Design the carriage that joins a roller-screw nut to a press ram inside a tube. Zero is the ram's upper end.

- Ram: 62 pilot bore 13 deep, M60 x 2 down to 29.
- Nut: 80 x 100, lower face at 51, bearing on a ring from 72 to 78. Its key, 18 x 50, fills radius 36.5 to 47.5 at 0°; its grease hole is at 180°, mid-length.
- Clamp ring above the nut: M84 x 1.5, nose 78.
- Tube: 100.2 bore. Bronze keys, 14 x 40 with round ends, stand at 90° and 270°, centred at 38, from radius 44.6; two M5 each, 16 apart.
- Guide band 25 x 1.5, centred on the nut.
- Stops meet it at 16 and 170. Grease gun: height 155, 202.5°.

A 39 mm screw passes through, and air must escape. Loads: 66 kN, 131 N m. 300 a year.

Hollow 42CrMo4 bar, sold hardened and tempered, needs no heat treatment after turning. The nut rests on a shoulder at 51, where 66 kN on its 707 mm² ring gives 93 MPa. The body is 99 mm across, which leaves 9.5 mm of wall round the nut and 0.6 mm to the tube.

The nut's key drops in through a milled window, and the guide band then crosses it, so it needs no screw. The band's groove is 97.15 mm across. The guide keys sit in 4.9 mm deep seats that take the torque off their screws.

Grease enters a 3 mm hole with a cone for the gun, reaches the thread relief, and runs down a 1 mm deep duct to the nut's feed hole. The 44 mm lower bore clears the screw, and two 5 mm holes in the neck let air through.

The part in build123d (millimetres):

```python
"""Nut carrier."""

from math import cos, dist, radians, sin, tan
from build123d import *

FIT = 0.05  # play of spigots and sliding fits, taken off the shaft
EDGE = 0.5  # lead-in chamfer
RELIEF = 4  # width of a thread's relief groove
PITCH = {3: 0.5, 5: 0.8, 6: 1, 8: 1.25, 10: 1.5}
BORE = 100.2  # tube stock of 100, honed clean; one plain bore, as the tube is longer than the lathe
KEY_W = 14
SLOT_ANGLES = (90, 270)
PORT_ANGLE = 202.5
NUT_PORT_Z = 439
GREASE_HOLE = 3
NOZZLE_SEAT = 6
NOSE_Z = -34
NOSE_L = 20
RAM_Z = NOSE_Z + NOSE_L
RAM_L = 298
JOINT_THREAD = 60
JOINT_PILOT = 62
PILOT_L = 12
SPIGOT_L = 28
NUT_D = 80
NUT_L = 100
NUT_KEY_W = 18
NUT_KEY_L = 50
NUT_KEY_R = 36.5
CARRIER_Z = RAM_Z + RAM_L  # the carrier's own heights count from here
CARRIER_D, CARRIER_L, CARRIER_BORE, NECK_D, NECK_L, NUT_SEAT = 99, 170, 44, 78, 16, 51
NUT_MIDDLE = NUT_SEAT + NUT_L / 2
BAND_W, BAND_T = 25, 1.5
BAND_GROOVE = BORE - FIT - 2 * BAND_T
KEY_H = 9  # DIN 6885, 14 x 9
GUIDE_KEY_L, GUIDE_KEY_Z, GUIDE_KEY_R, KEY_SCREW_PITCH, KEY_TAP = 40, 38, 44.6, 16, 10
CLAMP_THREAD = 84
VENT_D = 5
DUCT_D, DUCT_R, DUCT_Z = 18, 32, NUT_MIDDLE - 2.5  # grease runs round the clamp ring's nose and down this duct to the nut's feed hole
UP = (Align.CENTER, Align.CENTER, Align.MIN)


def corners(outside, inside):
    """The (radius, z) corners of a turned piece. Both lists rise in z and hold (diameter, z) or (diameter, z, chamfer)."""
    ring = [(c[0] / 2, *c[1:]) for c in [*outside, *inside[::-1]]]
    points = []
    for before, here, after in zip(ring[-1:] + ring, ring, ring[1:] + ring[:1]):
        if len(here) == 2:
            points.append(here)
            continue
        for other in (before, after):
            part = here[2] / dist(here[:2], other[:2])
            points.append((here[0] + (other[0] - here[0]) * part, here[1] + (other[1] - here[1]) * part))
    return points


def section(outside, inside=None):
    """Half the section of a turned piece, to be revolved about Z."""
    inside = inside or [(0, outside[0][1]), (0, outside[-1][1])]
    with BuildSketch(Plane.XZ) as half:
        Polygon(*corners(outside, inside), align=None)
    return half.sketch


def step(d, z0, z1, lower=0, upper=0):
    """A length of one diameter, with a chamfer at either end."""
    return [(d, z0, lower) if lower else (d, z0), (d, z1, upper) if upper else (d, z1)]


def tap_drill(d, pitch=None):
    return round(d - (pitch or PITCH[d]) + 0.01, 1)


def drill_depth(d, depth, pitch=None):
    """A blind hole is drilled three pitches deeper than its thread."""
    return round(depth + 3 * (pitch or PITCH[d]))


def point_of(d):
    """The length of a twist drill's point."""
    return d / 2 / tan(radians(59))


def drilled(d, depth):
    """What a twist drill takes out, down from z = 0."""
    with BuildPart() as hole:
        revolve(section([(0, -depth - point_of(d)), (d, -depth), (d, 0)], [(0, 0)]), Axis.Z)
    return hole.part


def tapped(d, depth, pitch=None, through=False, mouth=None):
    """A countersunk tapped hole, down from z = 0."""
    core, mouth = tap_drill(d, pitch), mouth or d + 2 * EDGE
    floor = -drill_depth(d, depth, pitch)
    below = [(0, -depth)] if through else [(0, floor - point_of(core)), (core, floor), (core, -depth)]
    with BuildPart() as hole:
        revolve(section([*below, (d, -depth), (d, (d - mouth) / 2), (mouth, 0)], [(0, 0)]), Axis.Z)
    return hole.part


def grease_hole(depth):
    """With the cone that seats the gun's nozzle, down from z = 0."""
    with BuildPart() as hole:
        revolve(section([(0, -depth), *step(GREASE_HOLE, -depth, (GREASE_HOLE - NOZZLE_SEAT) / 2), (NOZZLE_SEAT, 0)], [(0, 0)]), Axis.Z)
    return hole.part


def polar(r, angle, z=0):
    return (r * cos(radians(angle)), r * sin(radians(angle)), z)


def radial(angle, r, z):
    """A place on a round skin: its Z points outward and its X along the axis."""
    return Plane(polar(r, angle, z), x_dir=(0, 0, 1), z_dir=polar(1, angle)).location


SPIGOT = [  # screws into the ram; heights count from its shoulder
    *step(JOINT_PILOT - FIT, 0, PILOT_L, upper=EDGE),
    *step(JOINT_THREAD - 3, PILOT_L, PILOT_L + RELIEF),
    *step(JOINT_THREAD, PILOT_L + RELIEF, SPIGOT_L, upper=1.5)]


def moved(steps, z, way=1):
    """These steps, starting at z and running up (1) or down (-1)."""
    return [(c[0], z + way * c[1], *c[2:]) for c in steps][::way]


def groove(d, root, z, width):
    """A groove in the diameter d, with its middle at z."""
    return [(d, z - width / 2), *step(root, z - width / 2, z + width / 2), (d, z + width / 2)]


CLAMP_RELIEF_Z = NUT_SEAT + NUT_L + 2
CARRIER = (
    [*moved(SPIGOT, 0, -1), *step(NECK_D, 0, NECK_L, lower=EDGE), (CARRIER_D, NECK_L, 1),
     *groove(CARRIER_D, BAND_GROOVE, NUT_MIDDLE, BAND_W), (CARRIER_D, CARRIER_L, 1)],
    [*step(CARRIER_BORE, -SPIGOT_L, NUT_SEAT, lower=EDGE), *step(NUT_D, NUT_SEAT, CLAMP_RELIEF_Z),
     *step(CLAMP_THREAD + 1, CLAMP_RELIEF_Z, CLAMP_RELIEF_Z + RELIEF), *step(CLAMP_THREAD, CLAMP_RELIEF_Z + RELIEF, CARRIER_L, upper=EDGE)])
KEY_SCREWS = (-KEY_SCREW_PITCH / 2, KEY_SCREW_PITCH / 2)

with BuildPart() as carrier:
    revolve(section(*CARRIER), Axis.Z)
    with BuildSketch(*(Plane(radial(a, GUIDE_KEY_R, GUIDE_KEY_Z)) for a in SLOT_ANGLES)):
        SlotOverall(GUIDE_KEY_L, KEY_W)
    extrude(amount=KEY_H, mode=Mode.SUBTRACT)
    with Locations(*(radial(a, GUIDE_KEY_R, GUIDE_KEY_Z + s) for a in SLOT_ANGLES for s in KEY_SCREWS)):
        add(tapped(5, KEY_TAP), mode=Mode.SUBTRACT)
    with BuildSketch(Plane(radial(0, NUT_KEY_R, NUT_MIDDLE))):  # window for the nut's key
        SlotOverall(NUT_KEY_L, NUT_KEY_W)
    extrude(amount=CARRIER_D / 2, mode=Mode.SUBTRACT)
    with Locations(radial(PORT_ANGLE, CARRIER_D / 2, NUT_PORT_Z - CARRIER_Z)):
        add(grease_hole(10), mode=Mode.SUBTRACT)
    with Locations((-DUCT_R, 0, DUCT_Z)):
        Cylinder(DUCT_D / 2, CARRIER_L - DUCT_Z, align=UP, mode=Mode.SUBTRACT)
    with Locations(*(radial(a, NECK_D / 2, NECK_L / 2) for a in (0, 180))):
        add(drilled(VENT_D, 20), mode=Mode.SUBTRACT)

result = carrier.part
```
